When someone changes the batteries in our wall telephone, their fingers come near four screw heads that are connected to the line and can carry about 100 V. Shut them off.

The heads sit in 9.5 mm holes in the underside of a 12 mm plywood shelf, 3.1 mm up inside it. Taking the middle of the group as zero, the holes are at x = ±12.5, y = ±17 mm. The shelf's underside is free to x = ±55 and to y = ±30 mm, and the batteries end 85 mm below it. The wood between the holes and beyond them is solid and may be used for fixing, up to 9 mm deep.

The part has to come off again for service with a screwdriver. Dry indoor air; 2,000 a year.

A flat insulating plate does this. Phenolic laminate, 1.5 mm thick, holds off 100 V easily and is stiff enough not to be pushed up into the holes.

The holes reach 17.25 mm in x and 21.75 mm in y. A plate of 62 x 52 mm overlaps them by 13.75 and 4.25 mm, so a fingertip cannot get round the edge. The greater overlap in x makes room for the fixings: two 2.4 mm holes at x = ±25 for 2 mm wood screws, which stay clear of the live heads. Two screws on the centre line are enough for a plate that carries no load, and they come out with a screwdriver.

The outline and holes are cut from sheet in one pass. The 4 mm corner radii leave nothing sharp for the hand that changes the cells.

CAD program (CadQuery, mm):

```python
"""Screw guard."""

import cadquery as cq

GUARD_L, GUARD_W, GUARD_T = 62, 52, 1.5
BOTH = (1, -1)
GUARD_SCREWS = [(s * (GUARD_L / 2 - 6), 0) for s in BOTH]

guard = (
    cq.Workplane("XY")
    .rect(GUARD_L, GUARD_W)
    .extrude(GUARD_T)
    .edges("|Z")
    .fillet(4)
    .faces(">Z")
    .workplane(origin=(0, 0, GUARD_T))
    .pushPoints(GUARD_SCREWS)
    .hole(2.4)
)

result = guard
```
